- The arm of a quadcopter, from its frame clamp to its motor mount.
- Datum: distance from the rotor centre, along the arm.
- Sockets at both ends, bore 15.06 mm: the inner from its shoulder at 67.5 to its mouth at 97.5 mm, the outer from its mouth at 206 to its shoulder at 228 mm.
- An M3 screw tip enters from below at 71.5 and another from above at 214.5 mm. Together they must hold the motor upright.
- Three 2.7 mm leads run inside, past both tips.
- Motor axis at 260 mm: 39 N upward in flight.
- In a side crash the arm must give way before the frame, which holds about 700 N at the motor.
- Outdoors. 12,000 a year, to a tight cost.

This part has a strength floor and a ceiling. A 15 mm tube with a 0.7 mm wall sees 39 x 162.5 / 107 = 59 MPa in flight at the clamp's mouth, far below the yield of 7075-T6. Sideways it folds at about 143 mm³ x 500 MPa = 72 N m, or 441 N at the motor, safely under the frame's 700 N. A thicker wall would add mass and eat into that margin.

Carbon tube would be lighter and stiffer, but costs more. Stock aluminium tube needs only sawing, drilling, reaming and then black anodising, since bare 7075 corrodes outdoors.

The length is 159.9 mm, which leaves 0.3 mm at each shoulder. The two 3.02 mm holes pass through one wall only, on opposite sides, and are reamed in one jig, since their angle sets the motor upright. Both lie inside the sockets, so the most stressed section at the clamp's mouth has no hole.

CAD program (OpenSCAD, mm):

```openscad
// Arm tube. Along x from its inner end.

$fn = 96;

wheelbase = 520;
arm = wheelbase / 2;
tube_d = 15;
tube_wall = 0.7;
pin_hole = 3.02;
end_room = 0.3;
clamp_shoulder = 67.5;
clamp_pin = 71.5;
socket_mouth = 54;
socket_depth = 22;
pin_at = 45.5;
tube_start = clamp_shoulder + end_room;
tube_end = arm - socket_mouth + socket_depth - end_room;
tube_l = tube_end - tube_start;

module pin_cutter() {
    cylinder(d = pin_hole, h = tube_d);
}

difference() {
    rotate([90, 0, 90])
        linear_extrude(tube_l)
            difference() {
                circle(d = tube_d);
                circle(r = tube_d / 2 - tube_wall);
            }

    // both lie deep in the sockets, where the tube hardly bends
    translate([clamp_pin - tube_start, 0, 0])
        rotate([180, 0, 0])
            pin_cutter();
    translate([arm - pin_at - tube_start, 0, 0])
        pin_cutter();
}
```
